When a pool cleaner is lifted out, the water in its filter chamber must run off through the floor; while the pump runs, the same openings must stay shut against a suction of about 0.03 bar. Each flap serves three slots, 10 mm wide and 28 mm long, side by side at 14 mm pitch. Measured from the midpoint between two 2.9 mm fixing screws, 32 mm apart, the slots run from 10 to 38 mm rearward. A bar 10 mm wide clamps the flap from below along the screws' line. The pool's floor is 12 mm beneath the chamber's underside, the water is chlorinated, and 100,000 flaps are used a year.

The water's own weight has to open the flap and the suction has to close it, so it is a plain tongue of soft sheet with no hinge or spring. Silicone stays supple in chlorinated water. As a flat shape of even thickness it is die-cut, which needs no mould.

The tongue is 50 mm wide and 50 mm long. It overlaps the slots by 6 mm at the sides and at the free end, enough to seal although it never lies down in quite the same place. Between the clamping bar and the first edge of the slots 5 mm stay free, and there it bends.

At 1.5 mm thick it bridges a 10 mm slot easily: 0.003 x 10²/8 = 0.04 N mm a millimetre, or 0.1 MPa. Two 3.2 mm holes fit the screws, and the corners are rounded at 4 mm.

CAD program (CadQuery, mm):

```python
"""Drain flap."""

import cadquery as cq

CLEAR = {2.9: 3.2, 3.5: 3.9, 4.2: 4.6}
DRAIN_Y = 146
DRAIN_SCREW_Y = 122
DRAIN_PITCH = 32
FLAP_T = 1.5

DRAIN_FLAP = (-25, 25, -6, DRAIN_Y - DRAIN_SCREW_Y + 20)

x0, x1, y0, y1 = DRAIN_FLAP

flap = (
    cq.Workplane("XY")
    .box(x1 - x0, y1 - y0, FLAP_T, centered=False)
    .translate((x0, y0, 0))
    .edges("|Z")
    .fillet(4)
    .faces(">Z")
    .workplane(origin=(0, 0, FLAP_T))
    .rarray(DRAIN_PITCH, 1, 2, 1)
    .hole(CLEAR[2.9])
)

result = flap
```
